The tool's guide, 69.82 mm in diameter, slides 22 mm up and down at every hit of a punch press, up to 400 times a minute. This part lines its hole in a steel disc 95 mm thick; the hole is 84 mm. With the part in place, the guide should have 0.03 mm of play. Shaped tools carry a key 6 mm wide that stands 4.1 mm out of the guide and has to pass along the whole length. A spring, 72 mm inside and 81 outside, stands on the upper end, flush with the disc, and presses with up to 340 N. There is only a film of oil. Make 240 a year.

Short, fast strokes with little oil call for a hard, ground bore, so the bush is 100Cr6, turned, hardened and ground inside and out. A worn one can be replaced without scrapping the disc.

It is held by a press fit alone: 84.05 in the 84 hole. Pressing closes the bore by about 0.04, so it is ground to 69.89 loose and ends at 69.85, which gives the guide its 0.03 play. The length is the disc's 95, and the spring stands on the end face.

The keyway is broached before hardening. It is 6.04 wide and reaches 39.5 from the axis, half a millimetre beyond the key. That leaves a wall of 2.5 mm behind it, against 7.1 elsewhere. The disc backs this thin strip once the bush is in. Small chamfers at both ends start the press fit and lead the guide in.

The part in build123d (millimetres):

```python
"""Guide bush C."""

from collections import namedtuple
from math import acos, sin, tan
from build123d import *

TURRET_T = 95
Tool = namedtuple("Tool", "die guide point body stem thread head")
TOOLS = {"A": Tool(25.4, 25.4, 12.7, 19.7, 16, 10, 31.5), "B": Tool(47.6, 47.8, 31.7, 31.7, 28, 16, 56),
         "C": Tool(88.9, 69.85, 50.8, 50.8, 40, 24, 80), "D": Tool(125.4, 109.5, 88.9, 88.9, 56, 24, 112)}
ADD = Mode.ADD
CUT = Mode.SUBTRACT


def both(half):
    return (-half, half)


def pressed(d):
    """The diameter of a bush or pin that is pressed into a bore of d, about H7/s6."""
    return d + round(0.03 + d / 3400, 2)


def bush_bore(inside, outside):
    """The bore of a loose bush, which closes to inside when it is pressed into a bore of outside."""
    return inside + round((pressed(outside) - outside) * inside / outside, 2)


def oblong(us, vs, r=0):
    return [(us[0], vs[0], r), (us[1], vs[0], r), (us[1], vs[1], r), (us[0], vs[1], r)]


def outline(points):
    """The face inside the corners (u, v) or (u, v, radius)."""
    corners, runs = [Vector(p[0], p[1]) for p in points], []
    for k, corner in enumerate(corners):
        r = points[k][2] if len(points[k]) > 2 else 0
        if not r:
            runs.append([corner])
            continue
        back, on = (corners[k - 1] - corner).normalized(), (corners[(k + 1) % len(corners)] - corner).normalized()
        half = acos(back.dot(on)) / 2
        runs.append([corner + back * (r / tan(half)), corner + (back + on).normalized() * (r / sin(half) - r), corner + on * (r / tan(half))])
    edges = []
    for run, following in zip(runs, runs[1:] + runs[:1]):
        if len(run) == 3:
            edges.append(Edge.make_three_point_arc(*run))
        if (following[0] - run[-1]).length > 1e-6:
            edges.append(Edge.make_line(run[-1], following[0]))
    return Face(Wire(edges))


def extent(axis, span):
    low, high = sorted(span)
    return {"x": Plane.YZ.offset(low), "y": Plane.XZ.offset(-high), "z": Plane.XY.offset(low)}[axis], high - low


def prism(axis, span, shape, mode=ADD, spots=((0, 0),)):
    """Extrudes a face, or the outline through a list of corners, at each spot."""
    plane, amount = extent(axis, span)
    with BuildSketch(plane) as section:
        with Locations(*spots):
            add(outline(shape) if isinstance(shape, list) else shape)
    extrude(section.sketch, amount, dir=plane.z_dir, mode=mode)


def block(xs, ys, zs, mode=ADD, r=0):
    prism("z", zs, oblong(xs, ys, r), mode)


def turned(profile, mode=ADD):
    """Revolves corners (radius, z) about z."""
    with BuildSketch(Plane.XZ) as section:
        add(outline(profile))
    revolve(section.sketch, Axis.Z, mode=mode)


def stepped(start, steps, hole=0, lead=0.5):
    """A shaft or sleeve along z from start, by steps (diameter, up to z, radius in the shoulder there if any), with a lead-in at each end."""
    profile, z, root = [], start, []
    for (d, to, *radius), (following, *_) in zip(steps, [*steps[1:], [0]]):
        profile += [(d / 2, z, *root), (d / 2, to, *radius * (following > d))]
        z, root = to, radius * (following < d)
    inside = [(hole / 2, z), (hole / 2, start)]
    if lead:
        (r0, z0), (r1, z1) = profile[0], profile[-1]
        profile = [(r0 - lead, z0), (r0, z0 + lead), *profile[1:-1], (r1, z1 - lead), (r1 - lead, z1)]
    if lead and hole:
        inside = [(hole / 2 + lead, z), (hole / 2, z - lead), (hole / 2, start + lead), (hole / 2 + lead, start)]
    turned(profile + inside)


PUNCH_KEYWAY = (6.04, 4.6)


def keyway_to(size):
    return TOOLS[size].guide / 2 + PUNCH_KEYWAY[1]


def bush_d(size):
    return round(TOOLS[size].guide + 14)


size = "C"

with BuildPart() as bush:
    stepped(0, [(pressed(bush_d(size)), TURRET_T)], bush_bore(TOOLS[size].guide, bush_d(size)))
    block((0, keyway_to(size)), both(PUNCH_KEYWAY[0] / 2), (0, TURRET_T), CUT)  # for a shaped tool's key

result = bush.part
```
